The right side of a toy robot's chest needs a cover piece. x points to the robot's left, y to its back, z up; the origin is the front mounting pin.

- Two kit pins along x, at y = 0 and y = 8 mm, both at z = 0, come from the torso beams on the inner (+x) side and latch on the outside. Shank 4.8 mm, 4.98 mm over the ribs, lips 5.3 mm across.
- The beams' faces lie at x = 4.1 mm, the shoulder's parts at x = −4.1 mm.
- A ring above begins at z = 4.1 mm, a block below at z = −36.3 mm.
- The rear half of the outer face should look like a cooling grille; the front half stays smooth.
- A child may lift the robot by it: 6 N.
- 50,000 a year.

The cover fills the height between ring and block: 39.4 mm tall, 15.8 mm deep and 7.8 mm thick. Solid ABS of that thickness would sink, so the look and the coring are worked out together.

In the rear half nine grooves, 1.8 mm wide at 3.2 mm pitch, are cut from the outer face and leave 1.4 mm ribs on a 1.4 mm web. They make the grille and thin the material at once. The front half is hollowed from the inner face, where it is hidden, and keeps a 1.4 mm skin outside.

Round the two pins the block stays full thickness. Their 4.9 mm holes have counterbores at both faces, so the lips latch flush on the outside.

Holes, grooves and hollow all run along x, so the two mould halves form them. A single slide makes a blind hole in the front edge near the foot. It cores the foot and takes no pin: it is 6.4 mm deep, and a kit pin reaches in 7.85 mm.

The model, in build123d:

```python
"""Right rib block."""

from functools import cache
from itertools import product as pairs_of
from math import hypot, radians, tan
from build123d import *

PITCH = 8
WIDE = 7.4
THICK = 7.8
HOLE = 4.9
RECESS = 6.2  # counterbore that takes a pin's lip or collar
RECESS_DEEP = 0.8
TIGHT_HOLE = 4.85  # the kit's tighter drafted pin hole; this part has none
DRAFT = 0.7
SKIN = 1.4
X, Y, Z = Vector(1, 0, 0), Vector(0, 1, 0), Vector(0, 0, 1)
CUT = Mode.SUBTRACT
BOTH = (1, -1)
SLOPE = tan(radians(DRAFT))


def outline(points, radius=0, sharp=()):
    """A polygon; with a radius its corners are rounded, but for those listed as sharp."""
    area = sum(a[0] * b[1] - a[1] * b[0] for a, b in zip(points, [*points[1:], points[0]]))
    with BuildSketch() as shape:
        Polygon(*(points if area > 0 else points[::-1]), align=None)
        if radius:
            fillet([v for v in shape.vertices() if all(hypot(v.X - x, v.Y - y) > 0.01 for x, y in sharp)], radius)
    return shape.sketch


def turned(points):
    """A solid of revolution about z from (radius, z) points."""
    with BuildPart() as part:
        with BuildSketch(Plane.XZ):
            add(outline(points))
        revolve(axis=Axis.Z)
    return part.part


def prism(sketch, plane, amount, taper=0, both=False):
    """The sketch laid on the plane and extruded; a taper narrows it away from the plane."""
    solids = []
    for face, way in pairs_of(sketch.faces(), BOTH if both else (1 if amount > 0 else -1,)):
        solid = Solid.extrude(face, Z * way * abs(amount))
        solids.append(solid.draft(solid.faces().filter_by(Axis.Z, reverse=True), Plane((0, 0, 0), z_dir=Z * way), taper) if taper else solid)
    return plane * (Part() + solids)


def rectangle(x0, x1, y0, y1):
    return outline([(x0, y0), (x1, y0), (x1, y1), (x0, y1)])


@cache
def pin_hole(thick=THICK, d=HOLE):
    """A pin hole along z, drafted from its middle; a friction seat, of any other size than these two, is straight."""
    floor, drafted = thick / 2 - RECESS_DEEP, d in (HOLE, TIGHT_HOLE)
    half = [(d / 2 + (floor * SLOPE if drafted else 0), floor), (RECESS / 2, floor), (RECESS / 2 + SLOPE, floor + 1), (0, floor + 1)]
    return turned([*[(d / 2, 0)] * drafted, *half, *[(r, -z) for r, z in half[::-1]]])


@cache
def side_hole(deep=THICK):
    """A hole with a pin hole's bore and counterbore, for one side core: its mouth lies at z = 0, and it runs down."""
    return turned([(0, 2), (RECESS / 2, 2), (RECESS / 2, -RECESS_DEEP), (HOLE / 2, -RECESS_DEEP), (HOLE / 2, -deep), (0, -deep)])


def facing(at, way):
    """A place whose z points that way."""
    way = Vector(way)
    return Plane(at, x_dir=Z if abs(way.Z) < 0.9 else X, z_dir=way).location


def make_left_rib_block():
    """The chest's side: its two pin holes lie along x at the origin and one pitch behind it."""
    half, low = THICK / 2, -4 * PITCH - WIDE / 2
    with BuildPart() as block:
        add(prism(outline([(-half, low), (PITCH + half, low), (PITCH + half, WIDE / 2), (-half, WIDE / 2)], 1.5), Plane.YZ.offset(-half), THICK, DRAFT))
        add(prism(rectangle(SKIN - half, half - SKIN, low + WIDE + 0.4, -PITCH / 2 - 0.4), Plane.YZ.offset(-half), THICK - SKIN, DRAFT), mode=CUT)
        with Locations(*[(0, 0, low + 2.4 + 3.2 * n) for n in range(9)]):
            add(prism(rectangle(half, PITCH + half + 1, -0.9, 0.9), Plane.YZ.offset(half), SKIN - THICK, DRAFT), mode=CUT)
        add([facing((0, y, 0), X) * pin_hole() for y in (0, PITCH)], mode=CUT)
        add(facing((0, -half, -4 * PITCH), -Y) * side_hole(THICK - SKIN), mode=CUT)
    return block.part


with BuildPart() as block:
    add(mirror(make_left_rib_block(), Plane.YZ, mode=Mode.PRIVATE))

result = block.part
```
